- A robot's forearm hangs on this piece and turns about it. Heights are from the forearm motor's mounting face, towards the elbow.
- Motor: 8 mm shaft, 20 mm high, with a 2 mm key from 6 to 19 mm. Round the shaft is a recess 17 mm across and 2 mm deep, from 0 to 2 mm.
- Two bearings, bore 12 mm, inner rings 14.9 mm across: 2 to 7 and 29 to 34 mm. The forearm's weight pulls the lower one towards the motor.
- Elbow cross-piece: 54 to 64 mm, bore 12 mm, with a 3.5 mm cross pin at 59 mm.
- Torque: 1.5 N m, peak 2.5 N m.
- Bending: 60 N on the hand, 330 mm from the upper bearing.
- Ten a year, greased.

Bending is worst where the shaft enters the cross-piece, 22 mm above the upper bearing: 60 N x 352 mm = 21 N m on a shaft only 12 mm thick. Solid, that is 21,000 / 170 = 124 MPa, which C45 steel carries easily. I turn it and oil it.

At the motor end a head 14.5 mm across and 1.5 mm thick catches the lower bearing's inner ring alone and turns inside the motor's recess. Above it the shaft runs at 11.99 mm through both bearings to the top of the cross-piece, 63.5 mm overall.

The 8 mm bore is blind, 23 mm deep. It ends below the upper bearing, so the section is solid where the bending peaks. A keyway 2 mm wide is broached 20.5 mm up, into a 3.2 mm cross hole that ends the cut. It leaves 1 mm of wall, the thinnest place. At 2.5 N m the key's flank bears about 57 MPa.

A 3.5 mm hole, 58.5 mm from the head's face, takes the cross pin.

The part in build123d (millimetres):

```python
"""Forearm spindle. The forearm hangs on its head, and the motor's key drives its bore.
z = 0 is the head's lower face, 0.5 above the motor's mounting face, and z points to the elbow; the names in _Z count from the elbow's axis."""

from build123d import *

LEAD_IN = 0.4
H6 = 0.01  # a shaft that is pushed through its bearings
KEYS = {8: (2, 1), 10: (3, 1.4), 12: (4, 1.8)}  # DIN 6885: width, depth in the hub
ELBOW_IN = 29.5
BRIDGE = (2 * ELBOW_IN, 26, 10)
BRIDGE_Z = -40
FOREARM_BLOCK_Z = -94
FOREARM_BEARINGS = (2, 29)
SPINDLE, SPINDLE_BORE, SPINDLE_KEYWAY = ([(14.5, 1.5), (12 - H6, 62)], []), (8, 23), 20.5
SPRING_PIN = 3.5, 24
DOWN = (Align.CENTER, Align.CENTER, Align.MAX)
X, Y, Z = Vector(1, 0, 0), Vector(0, 1, 0), Vector(0, 0, 1)
FLIP = Rot(180, 0, 0)


def at(x, y, z, up=Z, across=None):
    """A place whose z axis points along up, and whose x axis along across."""
    return Plane((x, y, z), x_dir=across, z_dir=up).location


def drilled(mouths, diameter, depth):
    with Locations(*mouths):
        Cylinder(diameter / 2, depth, align=DOWN, mode=Mode.SUBTRACT)


def seats(mouths, diameter, depth, lead_in=LEAD_IN):
    """Bores with a chamfered mouth."""
    drilled(mouths, diameter, depth)
    with Locations(*mouths):
        Cone(diameter / 2, diameter / 2 + lead_in, lead_in, align=DOWN, mode=Mode.SUBTRACT)


def keyway(bore, z, length):
    width, depth = KEYS[bore]
    with Locations((0, 0, z)):
        Box(bore / 2 + depth, width, length, align=(Align.MIN, Align.CENTER, Align.MIN), mode=Mode.SUBTRACT)


def length_of(steps):
    return sum(length for _, length in steps)


def contour(steps, z=0, bore=False):
    """Radius and height along steps of (diameter, length), with a lead-in on each edge that stands out."""
    points, way = [], -1 if bore else 1
    for k, (diameter, length) in enumerate(steps):
        r = diameter / 2
        first, last = (length > 1 and (not 0 <= n < len(steps) or way * (diameter - steps[n][0]) > 1.5 and not bore) for n in (k - 1, k + 1))
        points += [(r - way * LEAD_IN, z), (r, z + LEAD_IN)] if first else [(r, z)]
        z += length
        points += [(r, z - LEAD_IN), (r - way * LEAD_IN, z)] if last else [(r, z)]
    return points


def half_section(outside, inside=(), z=0):
    """The sketch that a turned piece is revolved from."""
    back = contour(inside, z, bore=True) or [(0, z), (0, z + length_of(outside))]
    with BuildSketch(Plane.XZ) as section:
        Polygon(*contour(outside, z), *back[::-1], align=None)
    return section.sketch


SPINDLE_Z = FOREARM_BLOCK_Z + FOREARM_BEARINGS[0] - SPINDLE[0][0][1]

with BuildPart() as spindle:
    revolve(half_section(*SPINDLE), Axis.Z)
    seats([FLIP], *SPINDLE_BORE)
    keyway(8, 0, SPINDLE_KEYWAY)
    drilled([at(7, 0, SPINDLE_KEYWAY, X)], 3.2, 5)  # the keyway's run-out
    drilled([at(0, 7, BRIDGE_Z + BRIDGE[2] / 2 - SPINDLE_Z, Y)], SPRING_PIN[0], 14)

result = spindle.part
```
